A sewer cutting robot watches its nozzle through a camera on the front face of its rolling head, and this housing must keep that camera dry to IP68. Take the camera axis on the head's face as datum. The head has 4.5 mm screw holes 10 mm either side and 14 below, and a 5.5 mm wire hole 11 below. A gearbox comes up to 19 mm below the axis, and sunk screw heads that must stay within reach begin 26 mm to either side. The module is 27.9 mm in diameter and 18 long, with wires behind. In front goes a sapphire window, 32 x 3, on a 28 x 2 O-ring, held by a frame with holes 16 mm out and 14 up and down. Air from the head, at up to 0.5 bar, comes in by the wire hole and must feed an M5 blow nozzle on the left, 18 mm ahead of the face. The nozzle's hollow screw holds a check valve, which opens at 0.4 bar and keeps water out. Build 40 a year.

I mill this from a block of 6061, 40 x 36 x 46 mm, and anodise it. The width clears the screw heads and the height clears the gearbox.

A 28 mm bore runs 34 mm in from the front and leaves a 12 mm floor. Two blind M4 threads in the rear face, placed outside the bore's circle, hold the housing from inside the head. The module sits in the front of the bore with room for its wires behind. The window's recess is 32.2 mm wide and 4.5 deep. With the 3 mm glass flush, 1.5 mm remains for the 2 mm O-ring, a squeeze of a quarter.

The wire hole has a recess in the rear face for a small O-ring, which seals the wires' way. The head's two screw holes lie outside that ring, so each M4 screw needs a bonded seal washer under its head, or water creeps past it into the head and on to the camera. The M5 hole on the left is 7 mm deep and just breaks into the bore. The air that keeps the housing dry therefore feeds the nozzle with no pipe of its own.

The part in OpenSCAD (millimetres):

```openscad
// Camera housing.

$fn = 96;
eps = 0.01;

CAMERA_V = 43;
CAMERA_W = 40;
CAMERA_H = 36;
CAMERA_L = 46;
CAMERA_SCREWS = [[-10, 29], [10, 29]];
CAMERA_WIRE = [0, 32];
NOZZLE_Z = 18;
BEZEL_SCREWS = [for (e = [-1, 1], s = [-1, 1]) [e * 16, s * 14]];
CORNER_R = 4;
FLOOR = 12;

module oblong(w, h, r) {
    offset(r = r) square([w - 2 * r, h - 2 * r], center = true);
}

// Places a tool on the back face, pointing into the housing.
module below(point) {
    translate([point[0], point[1] - CAMERA_V, 0]) rotate([180, 0, 0]) children();
}

module drilled(d, depth) {
    translate([0, 0, -depth]) cylinder(d = d, h = depth + eps);
}

// A blind thread, with its tap drill three pitches deeper, but 3 mm at most.
module tapped(d, pitch, depth) {
    core = d - pitch;
    end = depth + min(3 * pitch, 3);
    rotate_extrude()
        polygon([
            [0, eps], [d / 2, eps], [d / 2, -depth],
            [core / 2, -depth], [core / 2, -end], [0, -end - 0.18 * core]
        ]);
}

difference() {
    linear_extrude(CAMERA_L) oblong(CAMERA_W, CAMERA_H, CORNER_R);

    translate([0, 0, CAMERA_L]) {
        drilled(32.2, 4.5);  // window on its O-ring
        drilled(28, CAMERA_L - FLOOR);
    }

    below(CAMERA_WIRE) {
        drilled(5.5, FLOOR + eps);
        drilled(10.4, 1.5);  // O-ring 6 x 2
    }

    for (p = CAMERA_SCREWS)
        below(p) tapped(4, 0.7, 9.5);

    for (p = BEZEL_SCREWS)
        translate([p[0], p[1], CAMERA_L]) tapped(3, 0.5, 6);

    translate([CAMERA_W / 2, 0, NOZZLE_Z]) rotate([0, 90, 0])
        drilled(5, 7);  // M5 for the window nozzle
}
```
